Two cables enter a robot's base through connectors on a removable 4 mm steel plate. When someone tugs a cable, or the robot twists it, the connectors' contacts must not feel it. Please design the piece that anchors both cables to the plate.

Datum: centre of the plate's inner face, y across, z up, depth into the base. The plate offers two M4 threads at (−19, −30) and (3, −30). The 20 mm cable should be held near y = 34 and the 14 mm cable near y = −2, both within 10 mm of z = 0, running straight inward, 100 to 140 mm deep. They are held by bought two-hole saddles for M4 screws, 12 wide, with holes 34 and 28 apart. Allow for a 100 N pull in any direction. Fixed to the plate, your piece goes in through an opening of 246 × 92 centred on the plate. It is dry inside. 400 a year.

An angle does this job: a short foot on the plate and a long shelf under the cables. I cut it from 4 mm S235 by laser and bend it once. The thickness gives an M4 thread one full diameter, so the saddle screws need no nuts in a cramped box.

The worst pull is 100 N up or down at the far saddle, about 129 mm from the plate. That is 12.9 N m on a bend 40 mm wide: 12,900 / (40 × 4² / 6) = 121 MPa, about half of yield. A downward pull bends the foot as hard at its screws, where two 4.5 mm holes leave 31 mm: 12,900 / (31 × 4² / 6) = 156 MPa. That is the weakest section, at two thirds of yield, and it holds.

The shelf's upper face lies 12 mm below the plate's centre, which puts the cables' axes at −2 and −5 mm. It widens from 40 to 86 mm toward its end to reach both cables. The saddles are staggered by 18 mm in depth, so their neighbouring ears and screws don't crowd. The foot ends at z = −40, 6 mm inside the opening.

The part in build123d (millimetres):

```python
"""Trunk bracket. The origin lies on the plate's inner face, at the brief's y = -8 and z = -40. Here x points up, y against the brief's y, and z into the base."""

import math
from typing import NamedTuple
from build123d import *

Z = Vector(0, 0, 1)
PITCH = {3: 0.5, 4: 0.7, 5: 0.8, 6: 1, 8: 1.25, 10: 1.5, 12: 1.75, 16: 2}
CLEAR = {3: 3.4, 4: 4.5, 5: 5.5, 6: 6.6, 8: 9, 10: 11, 12: 13.5, 16: 17.5}


def chamfered(points):
    """The points with each (u, v, -size) replaced by the two ends of its chamfer."""
    out = []
    for before, p, after in zip(points[-1:] + points[:-1], points, points[1:] + points[:1]):
        cut = len(p) > 2 and p[2] < 0
        out += [tuple(c - p[2] * (n - c) / math.dist(p[:2], q[:2]) for c, n in zip(p[:2], q)) for q in (before, after)] if cut else [p]
    return out


def outline(points):
    """A closed outline through (u, v), (u, v, radius) where the corner is round, or (u, v, -size) where it is chamfered."""
    points = chamfered(points)
    if sum(p[0] * q[1] - q[0] * p[1] for p, q in zip(points, points[1:] + points[:1])) < 0:
        points = points[::-1]
    with BuildSketch(mode=Mode.PRIVATE) as sketch:
        Polygon(*[p[:2] for p in points], align=None)
        for u, v, radius in [p for p in points if len(p) > 2]:
            fillet(sketch.vertices().sort_by_distance((u, v, 0))[0], radius)
    return sketch.face()


SADDLE, SADDLE_SCREW = (48, 12, 1.5), 4  # between a saddle's holes, width, thickness: a default, which both saddles here replace; then their thread
SHEET = 4  # one diameter of thread for an M4


class Blank(NamedTuple):
    """A flat blank on z = 0. Its bends lie across x, each given by where it starts and its angle; the inner radius is one thickness."""
    t: float
    edge: Face
    holes: list = []  # x, y, diameter
    windows: list = []  # x, y, length, width, corner
    bends: list = []
    drilled: list = []  # x, y, diameter, thread pitch or 0

    def allowance(self, angle):
        return math.radians(abs(angle)) * self.t * 1.38

    def hinge(self, x, angle):
        return Axis((x, 0, 2 * self.t if angle > 0 else -self.t), (0, -math.copysign(1, angle), 0))

    def place(self, x):
        """Where the flat at x lies once it is bent."""
        place = Location()
        for start, angle in [b for b in self.bends if b[0] < x]:
            pivot = self.hinge(start, angle).position
            place = place * Pos(pivot) * Rot(0, -angle, 0) * Pos(-pivot) * Pos(-self.allowance(angle), 0, 0)
        return place

    def under(self, x, y):
        """A place on the underside, z pointing away from the sheet."""
        return self.place(x) * Pos(x, y, 0) * Rot(180, 0, 0)

    def over(self, x, y):
        return self.place(x) * Pos(x, y, self.t)


def flat_of(blank, drilled=True):
    with BuildSketch(mode=Mode.PRIVATE) as flat:
        add(blank.edge)
        for x, y, d, *_ in blank.holes + blank.drilled * drilled:
            with Locations((x, y)):
                Circle(d / 2, mode=Mode.SUBTRACT)
        for x, y, length, width, corner in blank.windows:
            with Locations((x, y)):
                if 2 * corner < min(length, width):
                    RectangleRounded(length, width, corner, mode=Mode.SUBTRACT)
                else:
                    SlotOverall(length, width, mode=Mode.SUBTRACT)
    return flat.face()


def saddle_threads(x, y, along_x=True, sizes=SADDLE):
    return [(x + s * sizes[0] / 2 * along_x, y + s * sizes[0] / 2 * (not along_x), SADDLE_SCREW, PITCH[SADDLE_SCREW]) for s in (-1, 1)]


TRUNK_SCREWS = [(y, -30) for y in (-19, 3)]
SHORT_FOOT = 10  # from a foot's end to its screws, and from these to the bend
TRUNK_SADDLES = ((34, 12, 1.5), (28, 12, 1.5))
TRUNK_CLIPS = ((150, -42), (132, -6))
TRUNK_Y = sum(y for y, _ in TRUNK_SCREWS) / 2
TRUNK_BRACKET = Blank(SHEET, outline([(0, -20, 4), (70, -20, 10), (130, -66, 8), (160, -66, 5), (160, 20, 5), (0, 20, 4)]), [(SHORT_FOOT, TRUNK_Y - y, CLEAR[4]) for y, _ in TRUNK_SCREWS],
                      bends=[(2 * SHORT_FOOT, 90)], drilled=[h for at, sizes in zip(TRUNK_CLIPS, TRUNK_SADDLES) for h in saddle_threads(*at, False, sizes)])
blank = TRUNK_BRACKET

flat = flat_of(blank)
ends = [-2000, *(x for start, angle in blank.bends for x in (start, start + blank.allowance(angle))), 2000]
legs = [flat & Pos((a + b) / 2, 0) * Face.make_rect(b - a, 2000) for a, b in zip(ends[::2], ends[1::2])]
with BuildPart() as piece:
    for leg, x in zip(legs, ends[1::2]):
        place = blank.place(x)
        extrude(place * leg, blank.t, dir=Plane(place).z_dir)
    for start, angle in blank.bends:
        across = (flat & Edge.make_line((start, -1000), (start, 1000))).edges()[0]
        with Locations(blank.place(start)):
            add(Solid.revolve(Face.extrude(across, Z * blank.t), abs(angle), blank.hinge(start, angle)))

result = piece.part
```
